Two drawers side by side in a sideboard share one support between them. It spans from the rear face of a front mullion, the datum, to a rear column whose face is 362 mm behind; seasonal swelling changes that distance by about 4 mm over a year. Both neighbours take 8 x 30 mm dowels in pairs 26 mm apart, 12 mm deep in the mullion and 18 mm in the column, and the mullion also takes a 4 mm screw on the centre line, rising forward at 15 degrees from below. The drawers' facing sides are 70 mm apart, each with a groove 7.5 mm deep and 19 mm high, and must slide with 1 to 2 mm of play a side and re-enter easily after cleaning. Fully open and loaded, the two drawers press down with 108 N near the front end and lift with 37 N at 145 mm back. 6,000 a year.

The groove bottoms are 85 mm apart. A pine board 82 mm wide leaves 1.5 mm a side and reaches 6 mm into each groove. It is 18 mm thick, so it slides in the 19 mm height.

It can't be fast at both ends, or the shrinking case would push against it. The front is held by two dowels and a pocket screw. The board is 358 mm long and so stops 4 mm short of the column. Its rear dowels sit 15 mm in the runner, cross the gap and slide in the column's holes with 11 mm engaged.

At the front, the top and side edges have 4 mm chamfers that guide the grooves back on. The underside stays square.

It is sawn along the grain and bored, and its sliding faces get clear wax to lower the drawers' friction.

CAD program (CadQuery, mm):

```python
"""Middle runner."""

import math
import cadquery as cq

WIDTH = 1320
DEPTH = 430
OVERHANG = 20
T = 18
PLY = 3  # back and drawer bottoms
CASE_W = WIDTH - 2 * OVERHANG
CASE_D = DEPTH - OVERHANG - PLY
UPRIGHT = 50
RAIL_L = CASE_W - 2 * UPRIGHT
DRAWER_OPENING_W = (RAIL_L - UPRIGHT) / 2
DRAWER_X = (DRAWER_OPENING_W + UPRIGHT) / 2
DRAWER_T = 15
MOULD_T = 12
BOX_W = 545
TRACK_D = DRAWER_T / 2
RUNNER_PLAY = 1.5
LEAD_IN = 4  # chamfer on the runners' noses
RUNNER_Y = MOULD_T + DRAWER_T
RUNNER_FLOAT = 4  # the middle runner ends short of the rear column, on sliding dowels, so that the sides can shrink and swell
MIDDLE_RUNNER_W, MIDDLE_RUNNER_L = 2 * (DRAWER_X - BOX_W / 2 + TRACK_D - RUNNER_PLAY), CASE_D - T - RUNNER_Y - RUNNER_FLOAT
DOWEL_D = 8
DOWEL_PITCH = 26
DOWEL_BORE = 16
END_BORE = 20
SHORT_SCREW = 30
CLEAR_D = 4.5
SINK_D = 8
ACCESS_D = 10
DRILL_POINT = 118
POCKET_SLOPE, POCKET_BITE, POCKET_L = 15, 15, 56  # slanting screws draw the case's joints tight from behind and below


def pocket():
    """The slanting screw hole from the middle of the front joint, with its access bore out through the underside."""
    slope = math.radians(POCKET_SLOPE)
    head = SHORT_SCREW - POCKET_BITE
    access = head + (ACCESS_D - SINK_D) / 2 / math.tan(math.radians(DRILL_POINT / 2))
    plane = cq.Plane(origin=(0, 0, 0), xDir=(1, 0, 0), normal=(0, math.sin(slope), math.cos(slope)))
    return (
        cq.Workplane(plane)
        .polyline([
            (0, -POCKET_BITE),
            (CLEAR_D / 2, -POCKET_BITE),
            (CLEAR_D / 2, head - (SINK_D - CLEAR_D) / 2),
            (SINK_D / 2, head),
            (ACCESS_D / 2, access),
            (ACCESS_D / 2, POCKET_L),
            (0, POCKET_L),
        ])
        .close()
        .revolve(360, (0, 0, 0), (0, 1, 0))
    )


runner = (
    cq.Workplane("XY")
    .box(MIDDLE_RUNNER_W, MIDDLE_RUNNER_L, T, centered=(True, False, True))
    .faces("<Y").edges("not <Z").chamfer(LEAD_IN)
    .copyWorkplane(cq.Workplane("XZ"))
    .rarray(DOWEL_PITCH, 1, 2, 1)
    .hole(DOWEL_D, END_BORE)
    .copyWorkplane(cq.Workplane("ZX", origin=(0, MIDDLE_RUNNER_L, 0)))
    .rarray(1, DOWEL_PITCH, 1, 2)
    .hole(DOWEL_D, DOWEL_BORE)
    .cut(pocket())
)

result = runner
```
